- What it does: it is the upper arm of a rover's sprung right front leg, and also the fender over that wheel.
- Datum: the ground under the middle of the front axle; x right, y rearward, z up.
- Inner hinge: a 14 mm wide lug with flanged bushes, 15 mm over the flanges, for a 5 mm pin at (127, 216, 194). Its axis is level and runs outward and rearward, 37° from sideways.
- Outer joint: a rod end's ball, 7 mm wide with a 4 mm bore, at (201, 5.5, 175), on a parallel axis.
- The arm swings about 8° each way and carries up to 45 N along its length.
- Wheel: 160 x 41 mm, middle at (230, 0, 80), steered 30° each way about an upright axis at x 186. A cap steers with it and reaches 87.5 mm from the axle and 27 mm outboard; its lip, which stays below z 143, reaches 92 mm from the axle.
- A trim panel plugs in with 4 mm pegs at (150, 190) and (182, 98).
- One needed a year.

Arm and fender are one PA12 print. The load is small and the surface is curved throughout, so a metal arm inside a separate cover would only add parts.

The main wall is 7 mm measured vertically, which is 6.1 mm square to the sloping face; the skirt is about 4.7 mm thick. At the hinge two 5.2 mm cheeks stand 15.6 mm apart, which leaves 0.3 mm beside each bush flange. Around the ball the cheeks are 5 mm thick: 45 N / (2 x 5 x 4) = 1.1 MPa on the pin holes. Both forks are reamed in line after printing, so that the arm swings freely.

The steered cap decides the underside. The arch has a radius of 99 mm about the axle. The cap's shape, grown by 2.5 mm, is then cut away at each full lock, tilted against the blade as it is at one end of the leg's swing.

The panel's peg holes are 4.6 mm, to allow for print error and glue.

The part in build123d (millimetres):

```python
"""Right blade. Here x points to the rover's left, so the part lies at negative x; the sizes are those of the left blade, which is mirrored at the end."""

import math
from functools import cache
from build123d import *

PLAY = 0.3
WHEEL_R = 80
FRONT_X = 230
KING_OFFSET = 44  # from the wheel's middle to the kingpin
KING_X = FRONT_X - KING_OFFSET
LEG_TURN = 53  # a leg points this far forward, or back, from sideways
STEER = 30
BLADE_AT, BLADE_SLOPE, BLADE_WALL = (95, 183, 233), (0.56, 0.03), 7
FRONT_ARCH_X, FRONT_ARCH_R, FRONT_ARCH_CLEAR = 232, 111, 99
BLADE_ROWS = [(-80, 170, 236, 256), (-58, 170, 238, 259), (-35, 170, 240, 261), (-10, 165, 240, 262), (15, 155, 239, 262), (40, 140, 234, 258), (65, 125, 223, 249),
              (90, 110, 209, 237), (120, 92, 194, 221), (160, 70, 180, 204), (200, 70, 171, 192), (250, 70, 164, 183), (310, 70, 158, 176)]
BLADE_PLAN = [(85, 175), (191, 8), (191, -50), (208, -72), (238, -70), (275, -48), (275, 298), (177, 298)]
BLADE_HOLLOW = [(40, 150), (150, 40), (215, 52), (290, 52), (290, 305), (40, 305)]
SKIRT_FOOT = [(320, 150), (180, 103), (108, 103), (74, 146), (-90, 146)]  # lower edge, y and z
PANEL_PEGS, PEG_D = [(150, 190), (182, 98)], 4
CAP_GAP, CAP_SWEEP = 2.5, [(-1, -1.8), (1, 4)]  # room for the cap at full lock: the side, and its tilt against the blade at full droop and full bump
LINK_W = 14
PIN_D = 5
BUSH_FLANGE = (10, 0.5)
FORK_W = 26
FORK_GAP = LINK_W + 2 * (BUSH_FLANGE[1] + PLAY)
HINGE_S, HINGE_T, HINGE_Z, EYE_R = -208, 83, 194, 6.5  # the blade's hinge
BALL_R = 16
BALL_TURN = 73
BALL_Z = 175
BALL_BORE, BALL_W, BALL_LUG = 4, 7, 5
BALL_FORK = BALL_W + 2 * (PLAY + BALL_LUG)
CAP_SECTION = [(-61, 30), (27, 30), (27, 67), (20, 84.5), (0, 87.5), (-26, 87), (-43, 85), (-57, 73), (-61, 60)]  # along the axle, radius; the bevel clears the wheel's shoulder by 3
LEG = Location((KING_X, 0, 0), (0, 0, -LEG_TURN))
UP = Vector(0, 0, 1)
OUT = Vector(1, 0, 0)
BEHIND = Vector(0, 1, 0)


def blend(a, b, width):
    """The higher of two heights, rounded over width where they cross."""
    return (a + b + math.hypot(a - b, width)) / 2


def arch_z(dy, radius):
    """Height of an arch over an axle; past 55 degrees it runs on straight."""
    on = min(abs(dy), radius * math.sin(math.radians(55)))
    return WHEEL_R + math.sqrt(radius**2 - on**2) - (abs(dy) - on) * math.tan(math.radians(55))


def blade_z(x, y):
    """Height of the front blade's upper face."""
    panel = BLADE_AT[2] - BLADE_SLOPE[0] * (x - BLADE_AT[0]) - BLADE_SLOPE[1] * (y - BLADE_AT[1]) - 0.008 * min(y - 15, 0) ** 2
    arch = arch_z(y - 3, FRONT_ARCH_R) - (0.014 if x > FRONT_ARCH_X else 0.004) * (x - FRONT_ARCH_X) ** 2
    return blend(panel, arch, 4)


def polar(r, degrees):
    return r * math.cos(math.radians(degrees)), r * math.sin(math.radians(degrees))


def inset(plan, by):
    """An anticlockwise outline with its edges moved inward: all by one amount, or the edge after each corner by its own."""
    by = by if isinstance(by, list) else [by] * len(plan)
    ways = [(Vector(b) - Vector(a)).normalized() for a, b in zip(plan, plan[1:] + plan[:1])]
    out = []
    for k, (x, y) in enumerate(plan):
        u, v = ways[k - 1], ways[k]
        turn = u.cross(v).Z
        move = (v * by[k - 1] - u * by[k]) / turn if abs(turn) > 0.2 else Vector(-u.Y - v.Y, u.X + v.X) * (by[k - 1] + by[k]) / 4
        out.append((x + move.X, y + move.Y))
    return out


def ring(plan, z, r=0.0, lift=0.0):
    """An outline with its corners eased over r, at the height z or laid on the surface z(x, y) + lift."""
    pts, r = [Vector(p) for p in plan], r if isinstance(r, list) else [r] * len(plan)
    ease = [[p + (q - p).normalized() * min(d, 0.45 * (q - p).length) for q in (pts[k - 1], pts[(k + 1) % len(pts)])] for k, (p, d) in enumerate(zip(pts, r))]
    up = lambda p: Vector(p.X, p.Y, (z(p.X, p.Y) if callable(z) else z) + lift)
    steps, edges = [k / 5 for k in range(6)], []
    for k, (p, (a, b)) in enumerate(zip(pts, ease)):
        c = ease[(k + 1) % len(pts)][0]
        if r[k]:
            edges.append(Edge.make_bezier(up(a), up(p), up(b)))
        edges.append(Edge.make_spline([up(b + (c - b) * t) for t in steps], parameters=steps) if callable(z) else Edge.make_line(up(b), up(c)))
    return Wire(edges)


def stack(*rings):
    """A faceted body through rings."""
    return Solid.make_loft(list(rings), ruled=True)


def prism(plan, z0, z1, r=0.0):
    return Solid.extrude(Face(ring(plan, z0, r)), (0, 0, z1 - z0))


def across(side, x0, x1, r=0.0):
    """A side outline (y, z) drawn out from x0 to x1."""
    return Plane.YZ * prism(side, x0, x1, r)


def slab(side, y0, y1, r=0.0):
    """An outline (x, z) drawn out from y0 to y1."""
    return Plane.XZ * prism(side, -y1, -y0, r)


def block(x0, x1, y0, y1, z0, z1):
    return Solid.make_box(x1 - x0, y1 - y0, z1 - z0, Plane((x0, y0, z0)))


def rod(at, way, d, length):
    """A cylinder from a point along a direction."""
    return Solid.make_cylinder(d / 2, length, Plane(Vector(at), z_dir=way))


def turned(section, r=0.0):
    """A body of revolution about Z from its section (radius, z)."""
    return Solid.revolve(Plane.XZ * Face(ring(section, 0, r)), 360, Axis.Z)


def trim(plan, surface, bevels, r=0.0, drop=7):
    """Upright walls round a plan, bevelled where they meet the surface."""
    top = inset(plan, [b * (drop + 4) / drop for b in bevels])
    return stack(ring(plan, 60, r), ring(plan, surface, r, -drop), ring(top, surface, r, 4), ring(top, 290, r))


def section(points, y, edge=()):
    """A curve across the rover through points (x, z), then straight through edge, and closed below."""
    top = [Vector(x, y, z) for x, z in points]
    rest = [top[-1], *(Vector(x, y, z) for x, z in edge)]
    rest += [Vector(rest[-1].X, y, -20), Vector(top[0].X, y, -20), top[0]]
    return Wire([Edge.make_spline(top, parameters=list(range(len(top)))), *(Edge.make_line(a, b) for a, b in zip(rest, rest[1:]))])


@cache
def under_blade(depth):
    """All that lies more than depth under the front blade's face and inside its skirt."""
    wires = []
    for y, inner, shoulder, skirt in BLADE_ROWS:
        top = [(x := inner + (shoulder - 4 - inner) * k / 7, blade_z(x, y) - depth) for k in range(8)]
        z, w = blade_z(shoulder, y) - depth, skirt - shoulder - 0.7 * depth
        roll = [(0.3, 0.17), (0.68, 0.62), (0.9, 1.4), (1, 2.5), (1.06, 3.8), (1.1, 5.4)]
        wires.append(section([*top, *((shoulder + i * w, z - j * w) for i, j in roll)], y))
    return Solid.make_loft(wires)


def cut(*bodies):
    add(list(bodies), mode=Mode.SUBTRACT)


def right(part):
    """The right-hand piece of a left-hand one."""
    with BuildPart() as p:
        add(part.mirror(Plane.YZ))
    return p.part


BALL_AT = (*polar(BALL_R, BALL_TURN), BALL_Z)


@cache
def make_blade():
    """The upper arm of the front leg, with the fender."""
    hinge, ball = LEG * Pos(HINGE_S, HINGE_T, HINGE_Z), LEG * Pos(BALL_AT)
    lug = [(-EYE_R, -EYE_R), (EYE_R, -EYE_R), (22, 40), (-EYE_R, 40)]
    eye, gap = [(-4.5, -4.5), (4.5, -4.5), (8, 7), (-8, 7)], BALL_W / 2 + PLAY
    with BuildPart() as p:
        add(under_blade(0) & trim(BLADE_PLAN, blade_z, [4, 4, 4, 3, 3, 0, 3, 8], [6, 30, 10, 10, 12, 0, 0, 0], 4))
        cut(under_blade(BLADE_WALL) & prism(BLADE_HOLLOW, 0, 300))
        # Wheel arch, with more room ahead for the steered cap, and the skirt's lower edge
        cut(rod((140, 0, WHEEL_R), OUT, 2 * FRONT_ARCH_CLEAR, 140), rod((140, -12, WHEEL_R + 8), OUT, 2 * FRONT_ARCH_CLEAR - 22, 140))
        cut(across([(SKIRT_FOOT[-1][0], 0), (SKIRT_FOOT[0][0], 0), *SKIRT_FOOT], 100, 290))
        for lock, tilt in CAP_SWEEP:
            cut(ball * Rot(0, tilt, 0) * ball.inverse() * Location((KING_X, 0, WHEEL_R), (0, 0, lock * STEER)) * Pos(KING_OFFSET, 0, 0) * cap_dome(-CAP_GAP, 0) & block(205, 290, -90, 90, 140, 200))
        # Fork for the hinge
        add([under_blade(BLADE_WALL / 2) & hinge * slab(lug, *t, [5, 5, 0, 0]) for t in ((-FORK_W / 2, -FORK_GAP / 2), (FORK_GAP / 2, FORK_W / 2))])
        cut(hinge * rod((0, -20, 0), BEHIND, PIN_D, 38))
        # Fork for the rod end with room for its pin's clip, and holes for the panel's pegs
        add([ball * slab(eye, *t, [3, 3, 0, 0]) for t in ((-BALL_FORK / 2, -gap), (gap, BALL_FORK / 2))])
        cut(ball * rod((0, -12, 0), BEHIND, BALL_BORE, 24), ball * rod((0, -gap, 0), BEHIND, 14.4, 2 * gap), ball * block(-4, 12, BALL_FORK / 2, BALL_FORK / 2 + 3, -5, 4.2))
        cut(*(rod((*at, blade_z(*at) - 4), UP, PEG_D + 2 * PLAY, 10) for at in PANEL_PEGS))
    return p.part


@cache
def make_blade_right():
    return right(make_blade())


def cap_dome(wall, rise):
    section = [(r + rise * (r > 70), u) for u, r in inset(CAP_SECTION, wall)]
    section[:2] = [(CAP_SECTION[0][1] - 8 - wall, u) for _, u in section[:2]]
    return Plane.YZ * turned(section, [0, 0, 0, 3, 8, 8, 7, 6, 6])


result = make_blade_right()
```
